- Inner half of a drone's arm, between the hub and a folding joint. Distances are from the hub's centre, along the arm.
- Root clamp: 40.1 mm bore from 160 to 232 mm, cut away between 168 and 202 mm. From above, an M3 screw enters at 164 mm and an M2.5 screw at 212 mm; each reaches only the top wall.
- Joint clamp: 40.1 mm bore from 359 mm to a stop at 416 mm. M2.5 screws enter from both sides at 373 and 410 mm.
- A rotor lifts with 265 N at 925 mm.
- Two power wires and a signal lead run inside.
- Every gram counts. The arm works outdoors at -10 to 40 °C.
- 900 a year.

Both clamps ask for a round 40 mm outside, and the leads for a hollow arm. I saw it from roll-wrapped carbon tube, about half of it lengthwise fibre, with a 1.5 mm wall. Its outside is held to ±0.03 mm, so the clamps close evenly.

The worst free section is at the root clamp's mouth: 265 N x 693 mm / 1683 mm³ = 109 MPa, against 600 MPa.

The length is 260 mm: from the joint's stop to 4 mm past the back of the root clamp, so the whole bore is filled. Holes are drilled with diamond tools. The joint's cross holes, 2.7 mm, pass both side walls, where bending stress is least. At the root only the top wall is drilled. The M2.5 screw's hole there sees about 112 MPa, or some 450 MPa at its edge. The M3 hole is 3.5 mm, because its screw also passes holes that are drilled apart.

CAD program (CadQuery, mm):

```python
"""Inner tube, along z: z = 0 is its root end, 156 mm from the hub's centre, and -x is up."""

import cadquery as cq

ROOT_R = 207
M3_LOOSE = 3.5  # where a screw passes holes that are drilled apart
KEY_HOLE = 2.7
TUBE_D = 40
TUBE_WALL = 1.5
FOLD_R = 435
TUBE_ROOT_R = 156
KEY_SCREWS = (14, 51)  # from the joint clamp's mouth
SOCKET_KEY_X, COLLAR_KEY_X = -43, 5
FIXED_L = 76
FIXED_STOP = 19

INNER_TUBE_L = FOLD_R - FIXED_STOP - TUBE_ROOT_R
INNER_TUBE_HOLES = [(FOLD_R - FIXED_L + x - TUBE_ROOT_R, KEY_HOLE) for x in KEY_SCREWS]
INNER_TUBE_KEYS = [(ROOT_R + x - TUBE_ROOT_R, d) for x, d in ((SOCKET_KEY_X, M3_LOOSE), (COLLAR_KEY_X, KEY_HOLE))]
diameter = TUBE_D
wall = TUBE_WALL
length = INNER_TUBE_L
across = INNER_TUBE_HOLES
one_wall = INNER_TUBE_KEYS

piece = cq.Workplane("XY").circle(diameter / 2).circle(diameter / 2 - wall).extrude(length)
for z, d in across:
    piece = piece.cut(cq.Workplane("XZ").center(0, z).circle(d / 2).extrude(diameter, both=True))
for z, d in one_wall:
    piece = piece.cut(cq.Workplane("YZ").center(0, z).circle(d / 2).extrude(-diameter))

result = piece
```
